We build our own lifting cylinder, and this is its lower end cap. Datum: the middle of the face that lies on the tool box's top plate, z up.

- Tool box: 124 x 172 mm outline; its top plate is 15 thick, with a 45.02 mm centre hole and a 24 mm hole at x = 38.
- Barrel: 112 outside, 100 inside, sealed on its end by a 104 x 2 O-ring.
- Four tie rods, M12 here, at x = ±44, y = ±68.
- Rod bush: 35.06 mm, 45 long overall, with a 40 x 4 flange at the barrel's end; pressed in from above.
- A G3/8 valve with 9 mm of thread screws in from below at x = 38. It must open outside a 56 mm rubber bumper.

A coupling on the rod rises to z = -42. Pressure is 3 bar, 6 at most, or 4.4 kN on the cap. 24 a year.

The cap centres three things on one axis: barrel, rod bush and box. It is milled from a 6061 block, first the side with the gland, then the barrel's side. At 24 a year a casting pattern wouldn't pay, and it would still need all these seats cut.

The plate takes the box's outline and is 18 mm thick. A recess of 112.2 mm, 3 deep, centres the barrel. The O-ring's groove in its floor is 1.5 deep for a 2 mm cord.

The bush needs 45 mm, and the plate gives only 15 below the barrel. A gland therefore reaches 30 mm down. At 44.94 mm outside it also locates the cap in the box top, and it ends 12 mm short of the coupling.

The port's thread runs through all 15 mm. Its near edge is 29.7 mm from the axis, just outside the bumper's 28. The tie rods pass through 13 mm holes.

CAD program (CadQuery, mm):

```python
"""Front cap."""

import cadquery as cq

CLEAR = {3: 3.4, 4: 4.5, 5: 5.5, 6: 6.6, 8: 9, 10: 11, 12: 13}
G38 = 16.66
BOX_X = 124
BOX_Y = 172
FRONT_CAP_H = 18
BARREL_D = 112
TIE_RODS = [(x, y) for y in (-68, 68) for x in (-44, 44)]
FRONT_SEAT = 3
BARREL_Z = FRONT_CAP_H - FRONT_SEAT
SEAL_RING, SEAL_GROOVE = (104, 2), (2.6, 1.5)
GLAND_D, GLAND_H, BUSH_D, BUSH_FLANGE, BUSH_FLANGE_T = 45, 30, 35, 40, 4
BUSH_LEAD = 1
BARREL_LEAD = 0.5
FRONT_PORT = (38, 0)


def stepped_bore():
    """The barrel's recess, the bush's flange seat and the bush's bore, with their lead-ins."""
    barrel_r = (BARREL_D + 0.2) / 2
    flange_r = (BUSH_FLANGE + 0.4) / 2
    bush_r = BUSH_D / 2
    bush_z = BARREL_Z - BUSH_FLANGE_T
    return (
        cq.Workplane("XZ")
        .polyline(
            [
                (0, FRONT_CAP_H),
                (barrel_r + BARREL_LEAD, FRONT_CAP_H),
                (barrel_r, FRONT_CAP_H - BARREL_LEAD),
                (barrel_r, BARREL_Z),
                (flange_r, BARREL_Z),
                (flange_r, bush_z),
                (bush_r + BUSH_LEAD, bush_z),
                (bush_r, bush_z - BUSH_LEAD),
                (bush_r, bush_z - BARREL_Z - GLAND_H),
                (0, bush_z - BARREL_Z - GLAND_H),
            ]
        )
        .close()
        .revolve(360, (0, 0, 0), (0, 1, 0))
    )


def make_front_cap():
    plate = (
        cq.Workplane("XY")
        .rect(BOX_X, BOX_Y)
        .extrude(FRONT_CAP_H)
        .edges("|Z")
        .fillet(4)
    )
    gland = (
        cq.Workplane("XY")
        .circle((GLAND_D - 0.06) / 2)
        .extrude(-GLAND_H)
        .faces("<Z")
        .edges()
        .chamfer(1)
    )
    # the O-ring's groove in the floor of the barrel's recess
    groove = (
        cq.Workplane("XY", origin=(0, 0, BARREL_Z))
        .circle((sum(SEAL_RING) + SEAL_GROOVE[0]) / 2)
        .circle((sum(SEAL_RING) - SEAL_GROOVE[0]) / 2)
        .extrude(-SEAL_GROOVE[1])
    )
    port = cq.Workplane("XY").center(*FRONT_PORT).circle(G38 / 2).extrude(BARREL_Z)
    tie_rods = (
        cq.Workplane("XY")
        .pushPoints(TIE_RODS)
        .circle(CLEAR[12] / 2)
        .extrude(FRONT_CAP_H)
    )
    return (
        plate.union(gland)
        .cut(stepped_bore())
        .cut(groove)
        .cut(port)
        .cut(tie_rods)
    )


result = make_front_cap()
```
